The moving stage of a forklift mast has two upright channels that open toward each other. Cross members must hold them parallel, low down and about a third of the way up.

Datum: the front face of the channels' rear flanges.
- The flanges are 25.4 mm thick, and their tips stand 565.4 mm apart.
- The fork carriage passes in front, 4 mm ahead of the datum.
- Two fixed lift cylinders stand behind. As the mast rises, a cross member passes their heads, whose front is 23.1 mm behind the datum.
- An off-centre load presses a channel sideways with up to 9.5 kN, at the middle of its depth, 63.5 mm ahead of the datum.
- There is no limit on height that matters below 250 mm.

Two go into each truck, so 40 are made a year; they work outdoors.

The tie runs in a slot between a carriage and two cylinder heads, so its thickness is settled first. Plate of 25.4 mm, as thick as the flanges, would strike the heads by 2 mm. I take 19.05 mm and set it level with the flanges' front face: 4 mm stay free in front and 4 mm behind. The 6.35 mm step at the back leaves room for a weld on the flange tip.

Stiffness against racking then comes from height, which is free: 150 mm gives each end a long weld. The pull itself is light, 9,500 N / (150 × 19.05) = 3.3 MPa. But the load acts 73 mm ahead of the plate's middle, and if one tie takes it all, it also bends the plate: 9,500 × 73 / (150 × 19.05² / 6) = 76 MPa. Together that is 80 MPa, and S355 of this thickness yields at 345.

The piece is a plain rectangle, 565.4 mm long, laser cut from S355 so that its ends are square and its length sets the channels' distance in welding. It has no holes. A weld at the back alone would be bent open at its root, so the front edge of both ends has a 6 mm bevel at 45°, which is welded full and ground flush. Behind it 13 mm of each end stay square and meet the flange tip. With a 6 mm fillet at the back, 16 mm behind that seam, the bending then puts 9,500 × 73 / 16 / (150 × 4.2) = 69 MPa on the fillet. It is painted with the mast.

The part in CadQuery (millimetres):

```python
"""Inner tie. x points to the rear; the front face of the channels' rear flanges, and of the tie, lies at x = TIE_X = 237.4. z = 0 is the tie's lower edge."""

import cadquery as cq

T19 = 19.05
T25 = 25.4
HALF = 600
WHEEL_W = 120
WHEEL_GAP = 4
WHEEL_Y = HALF - T19 - WHEEL_GAP - WHEEL_W / 2
CHEEK_IN = WHEEL_Y - WHEEL_W / 2 - WHEEL_GAP
MAST_X, RAIL_DEPTH, RAIL_W, RAIL_WALL, RAIL_GAP = 85, 177.8, 82.55, T25, 5.15
RAIL_BACK = MAST_X + RAIL_DEPTH
POST_IN = CHEEK_IN - RAIL_W
INNER_Y = POST_IN - RAIL_GAP
INNER_IN, TIE_X = INNER_Y - RAIL_W, RAIL_BACK - RAIL_WALL
TIE_H = 150
TIE_BEVEL = 6  # for the front seam, which is welded full and ground flush


def make_inner_tie():
    return (
        cq.Workplane("XY", origin=(TIE_X, 0, 0))
        .box(T19, 2 * INNER_IN, TIE_H, centered=(False, True, False))
        .edges("|Z and <X")
        .chamfer(TIE_BEVEL)  # the front edge of both ends
    )


result = make_inner_tie()
```
